Inside the tailstock housing of a welding positioner, something has to carry the idler's bearing unit. The housing is a 300 mm square S235 tube with 10 mm walls. Measure from its front end and from the idler axis, which is the tube's centre.

The bearing unit comes in from the rear with an insulating collar round it. The collar is 149.9 mm in diameter and reaches forward from 88 to 58 mm. Its flange, 194 mm across, bears at 88 mm. Eight M8 screws on a 170 mm circle, the first at 22.5°, pull it forward with 12.3 kN each. The worst tilting moment is 2.3 kN m. The seat must be square to the bore.

An M8 lifting eye enters the top of the tube at 70 mm, and its tip ends 137 mm above the axis. Once your part is fixed in the tube, our mill reaches it only from the front. 60 a year.

Tilt goes from the bearing unit into the tube, so the wall is S235 plate, 31.75 mm thick, welded in all round. At 277 mm square it leaves a 1.5 mm root gap. In a tube true to size, eight nibs 1.4 mm high centre it with 0.1 mm to spare. A tube can be over 1 mm narrower inside, and then the nibs are dressed to suit.

The seat on the back is roughed while the plate is loose, held by four 6.6 mm corner holes. After welding, the 150 mm bore is cut from the front, and the seat is back-faced through it in the same clamping. That makes them square to each other. The wall is 30 mm thick at the seat, the collar's full length. The seat is 198 mm across, so the flange has 2 mm all round.

The eight M8 holes are tapped right through, also from the front. At 2.3 kN m the most loaded screw sees 2,300 / (8 x 0.085 / 2) = 6.8 kN, under its 12.3 kN preload. A 12 mm pocket in the top edge, 9 mm deep, clears the eye's tip and its tap.

CAD program (build123d, mm):

```python
"""Tail wall. z = 0 is its front face, 58 mm behind the housing's front end; z runs to the rear along the idler axis, and y is up."""

import math
from build123d import *

PLATE_32 = 31.75
EDGE = 0.6  # chamfer of turned edges and lead-ins


def ring_of(circle, count, start=0):
    """Places evenly spaced on a pitch circle."""
    return [polar(circle / 2, start + 360 * k / count) for k in range(count)]


def polar(radius, angle):
    return radius * math.cos(math.radians(angle)), radius * math.sin(math.radians(angle))


def corners(x, y):
    return [(x, y), (-x, y), (-x, -y), (x, -y)]


def stepped(steps, start=0, bore=False, edge=EDGE):
    """The outline (r, z) of a turned outside or bore from (diameter, z of its end[, lead-in]) steps, with every standing edge chamfered."""
    way, points = -1 if bore else 1, []
    for k, (d, end, *lead_in) in enumerate(steps):
        r, size = d / 2, max([edge, *lead_in])
        before, after = (way * (r - steps[n][0] / 2) if 0 <= n < len(steps) else size for n in (k - 1, k + 1))
        first, last = (min(size, rise) if d and rise > 0 else 0 for rise in (before, after))
        for point in (r - way * first, start), (r, start + first), (r, end - last), (r - way * last, end):
            if not points or math.dist(point, points[-1]) > 1e-6:
                points.append(point)
        start = end
    return points


HOUSING = 300
HOUSING_WALL = 10
ROOT_GAP, INNER_R = 1.5, 15
INNER = HOUSING - 2 * HOUSING_WALL - 2 * ROOT_GAP
NIB_AT, NIB_L, NIB_H, NIB_RAMP = 75, 60, ROOT_GAP - 0.1, 15
WALL_Z, WALL_T = 58, 30  # the bearing wall, under the lifting eye, and its thickness at the milled seat
SEAT_ROOM = 4  # the seat is so much wider than the flange that lies on it
WALL_CLAMPS, WALL_CLAMP_D = corners(120, 120), 6.6  # hold the loose wall while its back is milled
EYE_Z = 70
EYE_ROOM, EYE_ROOM_DEPTH = 12, 9  # in the wall's edge, for the tap and the eye's tip
CARTRIDGE_FLANGE = 194
CARTRIDGE_CIRCLE = 170
CARTRIDGE_SCREWS = ring_of(CARTRIDGE_CIRCLE, 8, 22.5)
TAIL_BORE = 150
DOWN = (Align.CENTER, Align.CENTER, Align.MAX)


def turned(outside, inside=None):
    """The half section of a turned piece."""
    inside = inside or [(0, outside[0][1]), (0, outside[-1][1])]
    with BuildSketch(Plane.XZ) as half:
        Polygon(*outside, *reversed(inside), align=None)
    return half.sketch


def on_top(places, z):
    return Locations(*[Pos(x, y, z) for x, y in places])


def bore(d, depth):
    Cylinder(d / 2, depth, align=DOWN, mode=Mode.SUBTRACT)


def inner_outline():
    with BuildSketch() as outline:
        RectangleRounded(INNER, INNER, INNER_R)
        with PolarLocations(INNER / 2, 4):
            with Locations((0, NIB_AT), (0, -NIB_AT)):
                Trapezoid(NIB_L, NIB_H, NIB_RAMP, rotation=-90, align=(Align.CENTER, Align.MIN))
    return outline.sketch


def bearing_wall(pilot, flange):
    """The plate that is welded across a housing: its bore and seat, and room for the lifting eye's tip."""
    with BuildPart() as wall:
        extrude(inner_outline(), PLATE_32)
        revolve(turned(stepped([(pilot, WALL_T), (flange + SEAT_ROOM, PLATE_32 + 1)], start=-1, bore=True)), Axis.Z, mode=Mode.SUBTRACT)
        with on_top(WALL_CLAMPS, PLATE_32):
            bore(WALL_CLAMP_D, PLATE_32)
        with Locations(Location((0, INNER / 2, EYE_Z - WALL_Z), (-90, 0, 0))):
            bore(EYE_ROOM, EYE_ROOM_DEPTH)
    return wall.part


with BuildPart() as wall:
    add(bearing_wall(TAIL_BORE, CARTRIDGE_FLANGE))
    with on_top(CARTRIDGE_SCREWS, WALL_T):
        bore(8, WALL_T)

result = wall.part
```
